Wanted: the oval driver of a strain wave gear, turning at up to 4,080 rpm with 0.75 N m. z = 0 is the front face of the motor shaft's bearing.

The shaft ends in a 25.01 mm pilot, 1.5 high, with a 15.6 mm bore and four M2 threads, 4.8 deep, on 19.8 mm from 45°. The bearing's inner ring is 27.2 mm across and has to be clamped. Round it lies a retaining ring of 29.7 mm bore, up to about z = 0.7, and a fixed boss, 32 mm inside and 38 outside, which ends at z = 1.7.

A flexible ball bearing, 30 × 40 × 6, belongs at z = 3.5 to 9.5 and must be bent by 0.4 mm at radius, outward on one axis and inward on the other. A lip seal, 15 × 24 × 4, seals against a 15 mm tube that passes through the middle. The tube's collar, 17.6 mm across, starts at z = 11.1.

It runs in grease, and must centre closely on the shaft. Yearly need: 1,500.

The oval seat decides this part. The bearing's bore is 30 mm, so with 0.02 mm for a bond the ellipse measures 30.78 by 29.18. The blank is turned from 42CrMo4 and the ellipse milled.

A flange, 32 mm across and 1 mm thick, stops the bearing at z = 3.5 and stays 0.8 mm above the fixed boss. The front end tapers to 28.6 mm so that the bearing can be started by hand. On the long axis the taper begins where the bearing ends, so the seat is complete there.

Underneath, a 27.2 mm hub passes inside the retaining ring and presses on the inner ring only. The 25.02 mm socket leaves 0.01 mm on the pilot for centring.

The socket is 1.8 mm deep, 0.3 mm more than the pilot's height, because the bearing's inner ring may be up to 0.12 mm narrower than its nominal width. With a socket of 1.5 mm the web would then land on the pilot and leave the ring loose by as much. At 1.8 mm, the narrowest ring still leaves 0.18 mm for the tolerances of pilot and socket.

Four M2 screws pull on a 1.8 mm web. The hub grips the ring at least 12.7 mm from the axis, so at 0.75 N m they need 750/12.7 = 59 N of friction in all. Their heads sit in 4.1 mm counterbores beneath the seal's 24 mm seat, which covers them. The cam ends at 10.6, 0.5 mm short of the tube's collar.

The part in CadQuery (millimetres):

```python
"""Cam."""

import math
import cadquery as cq

LENGTH = 71.68
MOUNT_DEPTH = 9
PILOT_H, PLATE_T, RING_H, BRIM_T = 1.5, 3.5, 11, 3
Z_GEAR_TOP = LENGTH - PILOT_H - PLATE_T
Z_MOUNT = LENGTH - MOUNT_DEPTH
Z_RING = Z_MOUNT - RING_H
Z_HOUSING = Z_RING - BRIM_T
EDGE = 0.2
LEAD = 0.3
CLOSE_BOND = 0.02
SEAT = 0.01
CLOSE_SLIP = 0.01  # play of the socket on the shaft's pilot, in diameter
CLEAR = {2: 2.2, 2.5: 2.6}


def ring_of(pcd, count, start=0):
    """Centres of evenly spaced holes."""
    return [polar(pcd / 2, start + 360 * k / count) for k in range(count)]


def polar(r, angle, across=0):
    """The point r out along angle, and across to the left of that line."""
    c, s = math.cos(math.radians(angle)), math.sin(math.radians(angle))
    return r * c - across * s, r * s + across * c


MODULE = 0.4
FLEX_TEETH = 100
RING_TEETH = 102
WAVE = MODULE * (RING_TEETH - FLEX_TEETH) / 2  # the cam's lift; five to eight teeth a lobe then lie flank on flank, without backlash
WAVE_BORE = 30
WAVE_W = 6
FLEX_L = 16.5
PLATE_RECESS = 0.9
TUBE_COLLAR_T = 0.8
Z_TUBE = Z_GEAR_TOP + PLATE_RECESS
MAIN_BEARING = (25, 32, 4)
SHAFT_SEAL = (15, 24, 4)  # in the cam, on the output tube
MAIN_Z = 3
Z_MAIN = Z_HOUSING + MAIN_Z
SHAFT_BORE = 15.6
Z_CAM = Z_MAIN + MAIN_BEARING[2]
CAM_HUB_D, CAM_HUB_H, CAM_COLLAR_D, CAM_NOSE_D, CAM_LEAD_L, CAM_PILOT_L, CAM_WEB_Z, CAM_RECESS_D, CAM_ROOM = 27.2, 2.5, 32, 28.6, 1.8, 1.5, 3.6, 21, 0.5
CAM_H, CAM_SEAT_Z = Z_TUBE - TUBE_COLLAR_T - CAM_ROOM - Z_CAM, Z_HOUSING + FLEX_L - WAVE_W - Z_CAM
CAM_SEAL_Z = CAM_H - SHAFT_SEAL[2]
CAM_SOCKET_L = CAM_PILOT_L + 0.3  # the bearing's inner ring may be 0.12 narrow, and the web must still clear the pilot
CAM_SCREWS = ring_of(19.8, 4, 45)
HEAD_BORE_D = 4.1

CAM_OUT = [(CAM_NOSE_D, CAM_H), (CAM_COLLAR_D, CAM_H - CAM_LEAD_L), (CAM_COLLAR_D, CAM_HUB_H, EDGE), (CAM_HUB_D, CAM_HUB_H), (CAM_HUB_D, 0, 0.1)]
CAM_IN = [(SHAFT_SEAL[1], CAM_H, LEAD), (SHAFT_SEAL[1], CAM_SEAL_Z), (CAM_RECESS_D, CAM_SEAL_Z, EDGE), (CAM_RECESS_D, CAM_WEB_Z),
          (SHAFT_BORE, CAM_WEB_Z, EDGE), (SHAFT_BORE, CAM_SOCKET_L, EDGE),
          (MAIN_BEARING[0] + SEAT + CLOSE_SLIP, CAM_SOCKET_L), (MAIN_BEARING[0] + SEAT + CLOSE_SLIP, 0, EDGE)]


def half_section(outside, inside):
    """The section of a turned piece on one side of its axis, with its chamfers."""
    corners = [*outside, *reversed(inside)]
    points = []
    for i, (d, z, *size) in enumerate(corners):
        corner = cq.Vector(d / 2, z, 0)
        if not size:
            points.append(corner)
            continue
        for near_d, near_z, *_ in (corners[i - 1], corners[(i + 1) % len(corners)]):
            along = (cq.Vector(near_d / 2, near_z, 0) - corner).normalized()
            points.append(corner + along * size[0])
    return cq.Workplane("XZ").polyline(points).close()


def cam_outline(plane, d):
    """A circle of diameter d as the cam bends it."""
    return plane.ellipse(d / 2 + WAVE, d / 2 - WAVE)


around = cam_outline(
    cq.Workplane("XY", origin=(0, 0, CAM_SEAT_Z)).circle(CAM_COLLAR_D),
    WAVE_BORE - CLOSE_BOND,
).extrude(CAM_H)

cam = (
    half_section(CAM_OUT, CAM_IN)
    .revolve(360, (0, 0, 0), (0, 1, 0))
    .cut(around)
    .copyWorkplane(cq.Workplane("XY", origin=(0, 0, CAM_SEAL_Z)))
    .pushPoints(CAM_SCREWS)
    .cboreHole(CLEAR[2], HEAD_BORE_D, CAM_SEAL_Z - CAM_WEB_Z)
)

result = cam
```
